Crews haul an underwater vehicle out by its tether, and this part takes the pull: 980 N, from straight aft to straight up, in sea water. It is screwed with two M6 screws to two posts, 16 mm across and 88 mm apart, whose tops are level. Midway between them and 29 mm further aft, a cable plug up to 22 mm thick stands upright and must stay free to be put on. The tether ends in a long quick link of 4 mm wire, 13 mm wide inside and with a gate that opens 14 mm, which has to close round the part behind the plug. The yearly number is 200.

The pull must pass round the plug, so two arms run aft from the posts and meet in a cross-bar behind it. One 9.53 mm plate of 5052-H32, laser-cut and bent once across both feet, gives all of that without a weld.

The bend is 30° at a 16 mm inside radius. A pull aft and upward at that angle then runs nearly along the arms. The bar is 8 mm wide and 12.4 mm across its corners, so the link closes round it. Between the arms' centrelines, some 50 mm apart there, it sees about 980 × 50/4 = 12.3 N·m on 102 mm³, or 121 MPa. A pull square to the arms would bend it on 121 mm³, to 102 MPa. Straight aft or straight up, the pull bends it both ways at once: aft, its corner sees 121 × cos 30° + 102 × sin 30°, or 156 MPa, and up, 149. The worst pull is 70° up: √(121² + 102²), or 158 MPa.

For the arms, straight up is the hard case. Shared evenly, each arm bends with 490 N × 45 mm beside its foot: on a 15 mm width, 97 MPa. With the link slid to one end of the bar it comes to about 140 MPa. The yield is typically about 195, but only 160 is guaranteed. The arms and the bar stay under that, the bar by only 1%. In a 7.94 mm plate the arms would see about 190 MPa and the bar 206, up to 29% over it, and could bend for good. The straight pull up still needs a proof test. The feet are 24 mm round, wider than the posts. M6 × 25 screws pass through the plate and the 8 mm posts, and have 7.5 mm left for the thread below.

The part in CadQuery (millimetres):

```python
"""Tether bracket."""

import cadquery as cq

ANCHOR_X = 44
ANCHOR_T = 9.53
ANCHOR_RISE = 30
ANCHOR_FLAT = 13
ANCHOR_BEND = 16
ANCHOR_ARM, ANCHOR_TOP, ANCHOR_BAR, ANCHOR_W, ANCHOR_FOOT = 40, 25, 8, 15, 24


def anchor_arms():
    """The bracket's raised part, from the end of its bend."""
    outer = ANCHOR_X + ANCHOR_W / 2
    inner = ANCHOR_X - ANCHOR_W / 2
    return (
        cq.Workplane("XY")
        .polyline([
            (-outer, 0), (-inner, 0),
            (5 - ANCHOR_TOP, ANCHOR_ARM - ANCHOR_BAR), (ANCHOR_TOP - 5, ANCHOR_ARM - ANCHOR_BAR),
            (inner, 0), (outer, 0),
            (ANCHOR_TOP, ANCHOR_ARM), (-ANCHOR_TOP, ANCHOR_ARM),
        ])
        .close()
        .extrude(ANCHOR_T)
        .edges("|Z and (not <Y)")
        .fillet(5)
        .translate((0, ANCHOR_FLAT, 0))
        .rotate((0, ANCHOR_FLAT, ANCHOR_T + ANCHOR_BEND), (1, ANCHOR_FLAT, ANCHOR_T + ANCHOR_BEND), ANCHOR_RISE)
    )


def anchor_feet():
    centres = [(-ANCHOR_X, 0), (ANCHOR_X, 0)]
    return (
        cq.Workplane("XY")
        .pushPoints(centres)
        .circle(ANCHOR_FOOT / 2)
        .extrude(ANCHOR_T)
        .pushPoints([(x, ANCHOR_FLAT / 2) for x, _ in centres])
        .rect(ANCHOR_W, ANCHOR_FLAT)
        .extrude(ANCHOR_T)
        .pushPoints(centres)
        .circle(3.2)
        .cutBlind(ANCHOR_T)
    )


bends = (
    cq.Workplane("XZ", origin=(0, ANCHOR_FLAT, 0))
    .pushPoints([(-ANCHOR_X, ANCHOR_T / 2), (ANCHOR_X, ANCHOR_T / 2)])
    .rect(ANCHOR_W, ANCHOR_T)
    .revolve(ANCHOR_RISE, (0, ANCHOR_T + ANCHOR_BEND), (1, ANCHOR_T + ANCHOR_BEND))
)

result = anchor_feet().union(bends).union(anchor_arms())
```
